Each handling arm has three small servomotors, and each needs a cap over its encoder, which makes 450 a year. The cap sits on the motor housing's rear face. That face is a 144 mm circle with four flats, 146 mm across and 88 wide, around a 132 mm bore, and has M5 threads at (±33, ±65) from the middle. The encoder and its lead stand up to 9 mm out of the housing, within a 120 mm circle, and must not be touched. The joint has to keep out dust and splashed water. Fitters take the cap off to reach the encoder, and nothing else loads it apart from knocks.

A shallow lid with the motor's own outline leaves no ledge for dirt. With 450 a year, a simple pattern pays, so it is sand cast in A356 like a small dish. Only the joint face and the screw holes are machined, and the face is set on flange sealant.

The cap is 18 mm high. Its hollow is 10.8 mm deep, which clears the encoder's lead by almost 2, and 126 mm wide at the mouth, so the joint face covers the rim of the 132 bore. A recess of 2.7 mm in the top leaves 4.5 mm of metal there, enough against knocks.

The M5 heads sit in counterbores 7 mm deep, with 11 mm of metal under them. They stay below the top face, so nothing catches on them, and they pull on solid metal outside the hollow.

The part in build123d (millimetres):

```python
"""Wrist motor cap."""

import math
from collections import namedtuple
from functools import cache
from build123d import *

STOCK = 3  # machining stock on castings
LEAD = 0.6  # the chamfer that leads into a bore or onto a spigot
PITCH = {3: 0.5, 4: 0.7, 5: 0.8, 6: 1, 8: 1.25, 10: 1.5, 12: 1.75, 16: 2, 20: 2.5, 24: 3}
CLEAR = {3: 3.4, 4: 4.5, 5: 5.5, 6: 6.6, 8: 9, 10: 11, 12: 13.5, 16: 17.5, 20: 22, 24: 26}
SUNK_HEAD = 2.24  # of a countersunk screw, in diameters
Bearing = namedtuple("Bearing", "name bore d width grams")
Motor = namedtuple("Motor", "across rib core flange_t pcd screw pilot length cap stator rotor stack winding room tail front rear shaft_d shaft_out nm kw")
WRIST_MOTOR = Motor(146, 88, 144, 14, 165, 10, 130, 202, 18, 126, 86, 80, 11, 132, 64, Bearing("ball bearing 6206-2RS", 30, 62, 16, 200), Bearing("ball bearing 6204-2RS", 20, 47, 14, 110), 24, 84, 15, 4.5)  # 16 kPa in the air gap
ADD = Mode.ADD
CUT = Mode.SUBTRACT
X, Y, Z = Vector(1, 0, 0), Vector(0, 1, 0), Vector(0, 0, 1)


def facing(way, x=0, y=0, z=0):
    """The plane through a point that looks this way. Its x is X, or Y if it looks along X."""
    return Plane((x, y, z), x_dir=Y if abs(way.X) > 0.5 else X, z_dir=way)


def both(points):
    """Points (x, y) and their images across the x axis, as a closed outline."""
    return [*points, *((x, -y, *rest) for x, y, *rest in reversed(points) if y)]


def outline(points, radius=0):
    """A face through the points; a third number, or else radius, rounds that corner, as far as its sides allow."""
    corners, count = [Vector(p[0], p[1]) for p in points], len(points)
    ways = [(corners[(k + 1) % count] - c).normalized() for k, c in enumerate(corners)]
    halves = [math.acos(max(-1, min(1, ways[k - 1].dot(ways[k])))) / 2 for k in range(count)]
    wanted = [(p[2] if len(p) > 2 else radius) * math.tan(h) for p, h in zip(points, halves)]
    share = [min(1, 0.98 * (corners[(k + 1) % count] - c).length / (wanted[k] + wanted[(k + 1) % count] + 1e-9)) for k, c in enumerate(corners)]
    backs = [w * min(share[k - 1], share[k]) for k, w in enumerate(wanted)]
    edges = []
    for k, c in enumerate(corners):
        start, end, after = c - ways[k - 1] * backs[k], c + ways[k] * backs[k], (k + 1) % count
        if backs[k] > 1e-6:
            edges.append(Edge.make_tangent_arc(start, ways[k - 1], end))
        edges.append(Edge.make_line(end, corners[after] - ways[k] * backs[after]))
    face = Face(Wire(edges))
    return face if face.normal_at().Z > 0 else -face


def slab(plane, shape, z0, z1, mode=ADD, radius=0):
    """An outline or a sketch on a plane, extruded from z0 to z1."""
    face = outline(shape, radius) if isinstance(shape, list) else shape
    extrude(plane.offset(z0) * face, z1 - z0, dir=plane.z_dir, mode=mode)


def turned(profile, plane=Plane.XY, mode=ADD):
    """Points (diameter, z), revolved about the plane's normal; a third number rounds that corner."""
    half = outline([(p[0] / 2, *p[1:]) for p in profile])
    revolve(plane * (Plane.XZ * half), Axis(plane.origin, plane.z_dir), mode=mode)


Seat = namedtuple("Seat", "plane d depth inner over boss", defaults=(0, 0, STOCK + 1, 0))  # a face, recess or bore; its floor ends at `inner`, or at a `boss`
Holes = namedtuple("Holes", "plane at d depth kind", defaults=("plain",))  # plain, through, flat, countersunk (d is the screw's), reamed (short of the point), pinned (to the point), tapped, gland (pitch 1.5), tooling
Lead = namedtuple("Lead", "plane d spigot", defaults=(False,))  # the chamfer at the mouth of a bore, or on the end of a spigot


def tapped(plane, at, size, depth, through=False):
    return Holes(plane, at, size, depth + 2 * PITCH[size] * through, "tapped")


def cleared(plane, at, size, depth):
    return Holes(plane, at, CLEAR[size], depth, "through")


def pilot_depth(holes):
    return holes.depth + 3 * PITCH[holes.d]


def cutters(feature):
    """What a feature takes away."""
    if isinstance(feature, Seat):
        top, high = feature.plane.offset(-feature.depth), feature.depth + feature.over
        cut = Solid.make_cylinder(feature.d / 2, high, top)
        return [cut.cut(Solid.make_cylinder(feature.boss / 2, high, top)) if feature.boss else cut]
    if isinstance(feature, Lead):
        r, out = feature.d / 2, -1 if feature.spigot else 1
        edge = outline([(r + out * (LEAD + 0.2), 0.2), (r - out * 0.2, 0.2), (r - out * 0.2, -LEAD - 0.2)])
        return [Solid.revolve(Plane.XZ * edge, 360, Axis.Z).moved(feature.plane.location)]
    r, depth = feature.d / 2, feature.depth
    profile = [(0, 1), (r, 1), (r, -depth), (0, -depth)]
    if feature.kind == "tapped":
        core, end = r - PITCH[feature.d] / 2, pilot_depth(feature)
        profile[3:] = [(core, -depth), (core, -end), (0, -end - 0.6 * core)]
    elif feature.kind == "reamed":
        profile[3:] = [(r - 0.15, -depth), (r - 0.15, -depth - 0.6), (0, -depth - 0.6 - 0.6 * r)]
    elif feature.kind == "pinned":
        profile[3:] = [(r - 0.15, -depth), (0, -depth - 0.6 * (r - 0.15))]
    elif feature.kind == "plain":
        profile[3] = (0, -depth - 0.6 * r)
    elif feature.kind == "countersunk":
        head, r = SUNK_HEAD * r, CLEAR[feature.d] / 2
        profile[1:3] = [(head + 1, 1), (r, r - head), (r, -depth)]
    hole = Solid.revolve(Plane.XZ * outline(profile), 360, Axis.Z)
    return [hole.moved(feature.plane.location * Pos(x, y)) for x, y in feature.at]


def machine(features):
    """Cuts the seats and their chamfers one by one, then the counterbores, then the holes."""
    for feature in features:
        if not isinstance(feature, Holes):
            add(cutters(feature), mode=CUT, clean=False)
    for sunk in (True, False):
        if holes := [cutter for f in features if isinstance(f, Holes) and sunk == (f.kind in ("flat", "plain")) for cutter in cutters(f)]:
            add(holes, mode=CUT, clean=False)


def cap_screws(motor):
    return [(x * (motor.rib / 2 - 11), y * (motor.across / 2 - 8)) for x in (-1, 1) for y in (-1, 1)]


CAP_HOLES = [(0, -92), (0, 92)]


def motor_section(motor):
    a, rib = motor.across / 2, motor.rib / 2
    with BuildSketch() as section:
        Circle(motor.core / 2)
        add([outline(both([(a, rib), (-a, rib)]), 5), outline(both([(rib, a), (-rib, a)]), 5)])
    return section.faces()[0]


@cache
def motor_cap_casting(motor):
    a, rib = motor.across / 2, motor.rib / 2
    with BuildPart() as cap:
        slab(Plane.XY, motor_section(motor), -STOCK, motor.cap)
        recess = both([(a - 20, rib - 14), (rib - 14, a - 20), (14 - rib, a - 20), (20 - a, rib - 14)])
        slab(Plane.XY, recess, motor.cap - 0.15 * motor.cap, motor.cap + 1, CUT, radius=6)
        turned([(0, -STOCK), (motor.room - 6, -STOCK), (motor.room - 10, 0.6 * motor.cap, 4), (0, 0.6 * motor.cap)], mode=CUT)
    return cap.part


def motor_cap_features(motor):
    top = facing(Z, z=motor.cap)
    return [Seat(facing(-Z), 1.2 * motor.across, 0, motor.room - 20), Holes(top, cap_screws(motor), 10, motor.cap - 11, "flat"), cleared(facing(Z, z=11), cap_screws(motor), 5, 12),
            *[tapped(top, CAP_HOLES, 6, 8)] * (motor is not WRIST_MOTOR)]  # for a puller


blank = motor_cap_casting(WRIST_MOTOR)
features = motor_cap_features(WRIST_MOTOR)

with BuildPart() as piece:
    add(blank, clean=False)
    machine(features)

result = piece.part
```
